- Carries an eight-channel pipette on a vertical slider.
- Datum: the pipette's lower screw; x toward the back, z up.
- The pipette's flat side has M3 threads at (0, 0) and (±19.5, 129). Its nozzle row lies 14.8 mm from that side, is 63 mm long and ends at z = −79.
- The slider bears on the plate's other face, from z = 208 to 250. It has M4 threads at (23, 229) and (−2, 229) and 4 mm dowels at (25, 214) and (25, 244).
- Pressing tips on pushes the row up with 300 N.
- The row must be set level once, when the pipette is fitted; the slider joint must repeat.
- 300 a year.

The push is off the plate's middle, so this is a bending problem. With 6 mm thickness the lever is 14.8 + 3 = 17.8 mm, and 300 N gives 5.3 N m. Across the upper screw holes that is only 21 MPa.

Stiffness matters more. Over the 79 mm between pipette and slider, a plate 50 mm wide bends by 0.0024 rad, which swings the nozzle ends 0.6 mm. Aluminium would give 1.7 mm, so it is stainless 304. The outline is laser-cut; holes and slot are finished on the mill.

It is 255 mm tall and 50 mm wide, with a lug at the top that widens it by 6 mm round the dowels.

One dowel fits a round 4.02 mm hole and the other a slot 1 mm longer upward, so an error in their spacing doesn't jam them. The pipette's holes are 3.8 mm for M3. That play lets the row be levelled by about 0.2 mm at each end before tightening.

The model, in build123d:

```python
"""Mount plate, drawn flat: x runs toward the back and y up. The pipette's lower screw, the brief's datum, is at (0, 8)."""

from collections import namedtuple
from build123d import *

HANGING = (Align.CENTER, Align.CENTER, Align.MAX)
CUT = Mode.SUBTRACT
CLEAR = {2.5: 2.9, 3: 3.4, 4: 4.5, 5: 5.5, 8: 9}
LOOSE_M3 = 3.8


def grid(xs, ys):
    return [(x, y) for x in xs for y in ys]


def pair(half, middle=0):
    return middle - half, middle + half


Rail = namedtuple("Rail", "wide high waist pitch screw sink top gap across long holes deep")
SLIM = Rail(12, 8, 10, 25, 3, 4.5, 13, 3, 27, 45.4, 10, 3.5)
DOWEL = 4
DOWEL_FIT = 0.02
PLATE_Y = 42
SLIDER_Z = 237
SLIDER_HOLES = grid([0], (6, 31))
SLIDER_DOWELS = grid(pair(15), [4])
MOUNT_T = 6
MOUNT_HALF = 25
MOUNT_LUG = 31
MOUNT_Z = (2, SLIDER_Z + 20)
DOWEL_SLOT = (1, DOWEL + DOWEL_FIT)
PIPETTE_Z = -40
CYLINDER_H = 59
PISTON_PLATE = 4
STROKE = 39
BLOW_OUT = 3
EJECT = 5
DRIVE_Z = CYLINDER_H + 2 * PISTON_PLATE + BLOW_OUT + EJECT
DRIVE_H = 58
BRIDGE_Z = DRIVE_Z + DRIVE_H + STROKE
BRIDGE_LEG = 10
LOW_SCREW = 48
HIGH_SCREW = BRIDGE_Z + BRIDGE_LEG / 2
MOUNT_SCREW = 19.5
MOUNT_HOLES = [(0, LOW_SCREW), *grid(pair(MOUNT_SCREW), [HIGH_SCREW])]


def above(z, points):
    return [Pos(x, y, z) for x, y in points]


def panel(xs, ys, radius=0, mode=Mode.ADD):
    size = abs(xs[1] - xs[0]), abs(ys[1] - ys[0])
    with Locations((sum(xs) / 2, sum(ys) / 2)):
        return RectangleRounded(*size, radius, mode=mode) if radius else Rectangle(*size, mode=mode)


def drill(places, d, depth):
    with Locations(*places):
        Cylinder(d / 2, depth, align=HANGING, mode=CUT)


def shifted(origin, points):
    return [(origin[0] + x, origin[1] + y) for x, y in points]


def on_mount(points):
    """Where places on a slider's side fall on the mount plate."""
    return [(PLATE_Y - SLIM.top - out, SLIDER_Z + up) for up, out in points]


hole, slot = on_mount(SLIDER_DOWELS)
with BuildPart() as mount:
    with BuildSketch() as outline:
        panel(pair(MOUNT_HALF), MOUNT_Z)
        panel((0, MOUNT_LUG), pair(MOUNT_Z[1] - SLIDER_Z, SLIDER_Z))
        fillet(outline.vertices(), 2.5)
        with Locations(slot):
            SlotCenterToCenter(*DOWEL_SLOT, rotation=90, mode=CUT)
    extrude(amount=MOUNT_T)
    drill(above(MOUNT_T, [hole]), DOWEL + DOWEL_FIT, MOUNT_T)
    drill(above(MOUNT_T, on_mount(SLIDER_HOLES)), CLEAR[4], MOUNT_T)
    drill(above(MOUNT_T, shifted((0, PIPETTE_Z), MOUNT_HOLES)), LOOSE_M3, MOUNT_T)  # tightened while the nozzles stand on the deck

result = mount.part
```
